A robot's column motor stands beside the axis and drives a hollow gearbox input through one pair of gears. This is the driven gear; we need 1,500 a year.
- It sits on the input tube: 100 mm diameter, with a 10 mm wide key standing 3 mm proud, against a 110 mm collar.
- The motor's pinion has module 2, 50 teeth, 20° pressure angle and a 20 mm face. Its axis is 140 mm away, and its teeth run from 2 to 22 mm above the collar.
- The gear room is 192 mm across, and its roof is 24 mm above the collar.
- Torque at this gear reaches 137 N m, in both directions, at up to 1,800 rpm.
- It runs in grease and must not work loose on the tube.

The centre distance fixes the tooth count: 2 x 140/2 − 50 = 90. Over the tips the gear measures 184 mm, which leaves 4 mm all round in the room.

At 137 N m the teeth carry 137/0.09 = 1,520 N. On a 20 mm face that is roughly 90 MPa at the root, light for case-hardened 16MnCr5. I harden for flank wear under constant reversing. The blank is turned and broached, the teeth are hobbed, and after hardening the bore is ground and the flanks go out for grinding.

The bore is 0.03 mm under the tube's size, so the gear is pressed on, and the keyway backs up the press fit. The gear is 22 mm long: 20 mm of teeth and a 2 mm step of 120 mm diameter that rests on the collar. That leaves 2 mm under the roof. Between keyway and tooth roots 34 mm of solid metal remain.

The model, in CadQuery:

```python
"""Centre gear."""

import math
import cadquery as cq


class Spur:
    """Keyed spur gear: the hub starts at z = 0, the teeth end at z = length."""

    def __init__(self, module, teeth, width, length, hub, bore, key):
        self.module, self.teeth = module, teeth
        self.width, self.length = width, length
        self.hub, self.bore, self.key = hub, bore, key


EDGE = 0.5
PRESS = 0.03
CENTRE_GEAR = Spur(module=2, teeth=90, width=20, length=22, hub=120, bore=100 - PRESS, key=10)
BACKLASH = 0.08


def gear_sketch(module, teeth, addendum=1, backlash=BACKLASH):
    """Involute teeth, 20 degrees, with a tooth on +x."""
    pitch = module * teeth / 2
    base, tip, root = pitch * math.cos(math.radians(20)), pitch + addendum * module, pitch - 1.25 * module

    def unrolled(r):
        a = math.acos(min(base / r, 1))
        return math.tan(a) - a

    def spot(r, k, side):
        half = (math.pi * module / 2 - backlash) / (2 * pitch) + unrolled(pitch) - unrolled(r)
        angle = 2 * math.pi * k / teeth + side * half
        return r * math.cos(angle), r * math.sin(angle)

    middle = (root + tip) / 2
    sketch = cq.Workplane("XY").moveTo(*spot(root, 0, -1))
    for k in range(teeth):
        if k:
            sketch = sketch.lineTo(*spot(root, k, -1))
        sketch = (
            sketch.threePointArc(spot(middle, k, -1), spot(tip, k, -1))
            .lineTo(*spot(tip, k, 1))
            .threePointArc(spot(middle, k, 1), spot(root, k, 1))
        )
    return sketch.close()


def key_height(width):
    """How far a parallel key stands out of its shaft."""
    return min(width / 2, 3)


def keyway_reach(bore, width):
    return bore / 2 + key_height(width) + 0.2


g = CENTRE_GEAR
hub, bore, tip = g.hub / 2, g.bore / 2, g.module * (g.teeth + 2) / 2
shoulder = g.length - g.width

# The lead-ins of the teeth run on past their tips
blank = (
    cq.Workplane("XZ")
    .polyline([
        (hub - EDGE, 0), (hub, EDGE), (hub, shoulder),
        (tip - EDGE, shoulder), (tip + EDGE, shoulder + 2 * EDGE),
        (tip + EDGE, g.length - 2 * EDGE), (tip - EDGE, g.length),
        (bore + EDGE, g.length), (bore, g.length - EDGE),
        (bore, EDGE), (bore + EDGE, 0),
    ])
    .close()
    .revolve(360, (0, 0, 0), (0, 1, 0))
)
teeth = gear_sketch(g.module, g.teeth).extrude(g.length + 2).translate((0, 0, -1))
keyway = cq.Workplane("XY").box(keyway_reach(g.bore, g.key), g.key, g.length, centered=(False, True, False))

result = blank.intersect(teeth).cut(keyway)
```
